A thin aluminium guard is screwed to the outside of a track frame on a mobile robot. Something must hold it off the frame at each screw.

- The frame has M5 threads in 4.8 mm steel plate. The guard is 3 mm thick with 5.5 mm holes.
- Bolt heads on the frame stand 6.4 mm high under the guard and must not touch it.
- The robot's width matters, so the gap should be little more than that.
- The screws are M5 x 16.
- The nearest edge of the frame is 14 mm from a screw's centre.
- The guard is knocked sideways in use, and mud and water get everywhere.
- Ten are fitted to each robot, 1,000 a year.

The gap decides the length. At 7.5 mm the guard clears the 6.4 mm bolt heads by 1.1 mm. A 16 mm screw then has 5.5 mm left, enough to pass right through the 4.8 mm frame thread.

A ring of 25.4 mm diameter gives the thin guard a broad seat, so that a knock doesn't pull the sheet in round the screw. It still stays inside the frame's edge, 14 mm away. The 5.5 mm bore fits the M5 screw.

I part it from standard 25.4 mm aluminium bar on the lathe, face it to length and anodise it against the wet. Its edges have small chamfers. At 1,000 a year, bar turning needs no special tooling.

The model, in CadQuery:

```python
"""Plate spacer."""

import cadquery as cq

GUARD_GAP = 7.5
SPACER_D = 25.4
HOLE_D = 5.5
EDGE = 0.5  # the chamfer

result = (
    cq.Workplane("XY")
    .circle(SPACER_D / 2)
    .circle(HOLE_D / 2)
    .extrude(GUARD_GAP)
    .edges("%CIRCLE")
    .chamfer(EDGE)
)
```
